This part fastens a powered training glove to a weak left hand and wrist of 150 to 200 mm round, and the wearer closes it with the other hand. Take as datum a point on the cuff's edge on the back of the hand, 24 mm in from the thumb side, x toward the fingers and y toward the little finger. A stretch panel is sewn on along x = 85. A hook tape, 46 mm along x, 25 mm across and 1.2 mm thick, is sewn inside the little finger's flap with its middle at (31, -12.5), and grips the thumb's flap under it. A 2 mm wrist strap from x = 6 to 28 and a 1 mm binding from x = 0 to 5 are sewn on outside. Air bellows push back with 18 N each on roots sewn at (84, -12.5), (76, 30) and (70, 52). The thumb's root, 16.4 mm wide, needs a face rolled 50 degrees toward the palm; that face starts at a line from (0, -24) running 18 degrees outward, and the root sits 55 mm along it. Sweat and daily opening are normal; 20,000 are made yearly.

The hand may be stiff and half closed, so the wrap has to open flat and be laid round it. It is one piece of 1.5 mm neoprene, cut on a steel rule, with a loop face that hook tape grips anywhere.

The back widens from 54 mm at the cuff to about 113 mm at the seam, following the hand. On the thumb side the cloth turns down over a 4 mm radius into a facet 20 mm wide, enough for the 16.4 mm root. It ends under that root, about 52 mm from the cuff, so the thumb can leave.

Two flaps run under the palm and lap by 48 mm. Their free ends reach x = 74; beside the little finger the cloth runs on to about x = 87. A smaller wrist is taken up by more lap, so there is no buckle to thread with one hand.

The model, in CadQuery:

```python
"""Wrap."""

import math
import cadquery as cq

CLOTH_T, HOOK_T, SEAM = 1.5, 1.2, 85
LEFT, RIGHT = 1, -1
EDGES = {LEFT: (30, 20), RIGHT: (-24, -18)}  # where the back turns down: y at the cuff, heading
LEFT_R, FACET_R, FACET_W, THUMB_ROLL, THUMB_AT = (7.5, 12), 4, 20, 50, (55, 1)  # the thumb stands on a sloping facet of the right side
PALM_DEPTH, PALM_END, LAP = 23.3, 74, (-26, 22)  # the right flap's outer face; the front of the flaps' free ends; y of the two flaps' ends
LAP_DEPTH = PALM_DEPTH + HOOK_T + CLOTH_T


def tan(degrees):
    return math.tan(math.radians(degrees))


def edge_frame(side, x):
    """On the line where the back turns down, along it."""
    y, heading = EDGES[side]
    return cq.Location((x, y + x * tan(heading), 0), (0, 0, 1), heading)


def side_bends(side, depth):
    """Angle, outer radius and following flat of the two bends that lead the cloth from the back to the palm, depth below."""
    if side == LEFT:
        return [(90, LEFT_R[0], depth - sum(LEFT_R)), (90, LEFT_R[1], 0)]
    roll = math.radians(THUMB_ROLL)
    drop = FACET_R - FACET_R * math.cos(roll) + FACET_W * math.sin(roll)
    return [(THUMB_ROLL, FACET_R, FACET_W), (180 - THUMB_ROLL, (depth - drop) / (1 + math.cos(roll)), 0)]


def spot(place, x=0, y=0):
    return (place * cq.Location((x, y, 0))).toTuple()[0][:2]


def bent_line(bends, inset):
    """The start of a row of bends, and each one's middle, end and end of flat, as (outward, z)."""
    here = cq.Location((0, 0, 0))
    points = [here]
    for angle, radius, flat in bends:
        points += [here * cq.Location((0, -radius, 0), (0, 0, 1), -angle * t) * cq.Location((0, radius, 0)) for t in (0.5, 1)]
        here = points[-1] * cq.Location((flat, 0, 0))
        points.append(here)
    return [spot(p, 0, -inset) for p in points]


def turned_down(frame, side, bends, thickness, length):
    """Cloth that turns down to one side of a line."""
    outer, inner = ([(side * n, z) for n, z in bent_line(bends, inset)] for inset in (0, thickness))
    part = (
        cq.Workplane("YZ")
        .moveTo(*outer[0])
        .threePointArc(outer[1], outer[2])
        .lineTo(*outer[3])
        .threePointArc(outer[4], outer[5])
        .lineTo(*inner[5])
        .threePointArc(inner[4], inner[3])
        .lineTo(*inner[2])
        .threePointArc(inner[1], inner[0])
        .close()
        .extrude(length)
    )
    return part.val().moved(frame)


FACET_END = spot(edge_frame(RIGHT, 0), THUMB_AT[0])[0]  # the thumb comes out here
SIDES = {  # x where it ends, depth of its flap, y of its flap's end
    LEFT: (SEAM, LAP_DEPTH, LAP[0]),
    RIGHT: (FACET_END, PALM_DEPTH, LAP[1]),
}

back = [spot(edge_frame(side, x)) for side, x in ((RIGHT, 0), (RIGHT, SEAM), (LEFT, SEAM), (LEFT, 0))]
result = cq.Workplane("XY").polyline(back).close().extrude(-CLOTH_T)

for side, (end, depth, lap) in SIDES.items():
    frame, bends = edge_frame(side, 0), side_bends(side, depth)
    length = math.dist(spot(frame), spot(edge_frame(side, end)))
    reach = side * bent_line(bends, 0)[-1][0]
    outline = [spot(frame, 0, reach), (0, lap), (PALM_END, lap), spot(frame, length, reach)]
    flap = cq.Workplane("XY", origin=(0, 0, -depth)).polyline(outline).close().extrude(CLOTH_T)
    result = result.union(turned_down(frame, side, bends, CLOTH_T, length)).union(flap)
```
